Half of a folding two-blade propeller, 660 mm across, that turns anticlockwise seen from above. Datum: the blade's pivot axis, 24 mm from the motor shaft.

- The blade swings on a fixed 8 mm bush, up to 95° each way, for stowing.
- It sits between two plates 10.7 mm apart. Two 0.5 mm washers and a spring 0.7 mm high share that gap.
- A hub block begins 12.2 mm from the pivot, toward the shaft.
- The tip lies 306 mm from the pivot.
- Each propeller gives 59 N at about 3,700 rpm in hover and 120 N at 5,270 rpm.
- Blades must match closely in weight and shape, since any two may be paired.
- Rain, dust and grass.
- Three such propellers per drone: 300 blades a year.

Any two blades must pair, so they come from one mould. PA6-GF30 is stiff and strong for a moulded plastic, and 300 a year can carry the tool.

The root is an eye 24 mm across and 9 mm thick, which fills the gap left by washers and spring. At full speed the blade pulls with an estimated 1.7 kN. The two sides of the 8.1 mm hole offer about 120 mm², so the mean stress is 14 MPa. It is higher at the hole's edge, where fatigue is to be tested. A ring groove in each face thins the eye so that it moulds without heavy sections.

The gate sits on a flat at the eye's inner end. The flat leaves 0.8 mm to the hub block, so the gate's stub turns clear.

The blade is about 49 mm wide near the root and 10 mm at the tip. Its twist falls from 20° to 8.5°, since the tip moves faster. The trailing edge is 0.9 mm thick so that it fills.

CAD program (CadQuery, mm):

```python
"""Blade CCW."""

import math
import cadquery as cq

ROOT_D = 24
ROOT_T = 9
ROOT_CORE, ROOT_WEB, CORE_DRAFT = (15.6, 19.6), 3.6, 2  # a groove in each face keeps the eye's walls thin enough to mould
ROOT_DRAFT, GATE_FLAT = 0.15, 0.6  # the gate lies on a flat at the eye's end, so that its vestige turns clear of the hub
ROOT_HOLE = 8.1
BLADE = ((4, 10, -10, 0, 6.6, 0), (12, 11, -11, 0, 6.5, 0), (21, 11, -15, 7, 6, 0.2), (33, 11.5, -26, 15, 4.8, 0.8), (48, 12.5, -36, 20, 4.5, 1.4),
         (70, 13.5, -36, 20, 4.5, 1.8), (110, 14, -30, 17.5, 4.2, 2.2), (160, 13, -23, 14, 3.6, 2.6), (210, 11, -18, 11.5, 3, 3), (255, 8, -14, 10, 2.4, 3.4),
         (288, 4.5, -11.5, 9, 1.9, 3.7), (306, 0, -10, 8.5, 1.4, 4))
CAMBER = 0.04
TRAILING_T = 0.9  # blunt enough to fill in the mould


def tan(angle):
    return math.tan(math.radians(angle))


def turned(profile):
    """A body of revolution from (radius, place along the axis) points."""
    return cq.Workplane("XZ").polyline(profile).close().revolve(360, (0, 0), (0, 1))


def blade_point(station, u, side):
    """A (y, z) point of a blade section, u of the chord behind its leading edge, on the upper (+1), mean (0) or lower (-1) line."""
    x, lead, trail, twist, thick, rise = station
    shape = 1.485 * math.sqrt(u) - 0.63 * u - 1.758 * u**2 + 1.4215 * u**3 - 0.5185 * u**4
    camber = CAMBER * (lead - trail) * 4 * u * (1 - u) * min(twist / 6, 1)
    y = lead + (trail - lead) * u
    return y, rise + y * tan(twist) + camber + side * ((thick - 0.3 * TRAILING_T) * shape + TRAILING_T / 2 * u)


BLADE_STEPS = [(1 - math.cos(math.pi * i / 8)) / 2 for i in range(9)]
GATE_X = GATE_FLAT - ROOT_D / 2

sections = []
for station in BLADE:
    points = [blade_point(station, u, 1) for u in BLADE_STEPS[::-1]] + [blade_point(station, u, -1) for u in BLADE_STEPS[1:]]
    sections.append(cq.Workplane("YZ", origin=(station[0], 0, 0)).spline(points).close().val())
part = cq.Workplane(obj=cq.Solid.makeLoft(sections))

part = part.union(
    turned([(0, -ROOT_T / 2), (ROOT_D / 2 - ROOT_DRAFT, -ROOT_T / 2), (ROOT_D / 2, 0), (ROOT_D / 2 - ROOT_DRAFT, ROOT_T / 2), (0, ROOT_T / 2)])
)
gate = (
    cq.Workplane("XZ")
    .polyline([(-ROOT_D, -ROOT_T / 2), (GATE_X + ROOT_DRAFT, -ROOT_T / 2), (GATE_X, 0), (GATE_X + ROOT_DRAFT, ROOT_T / 2), (-ROOT_D, ROOT_T / 2)])
    .close()
    .extrude(ROOT_D / 2, both=True)
)
part = part.cut(gate)
part = part.cut(cq.Workplane("XY").circle(ROOT_HOLE / 2).extrude(ROOT_T, both=True))

(inner, outer), lean = [d / 2 for d in ROOT_CORE], ROOT_T * tan(CORE_DRAFT)
for s in (1, -1):
    part = part.cut(turned([(inner, s * ROOT_WEB / 2), (outer, s * ROOT_WEB / 2), (outer + lean, s * ROOT_T), (inner - lean, s * ROOT_T)]))

result = part
```
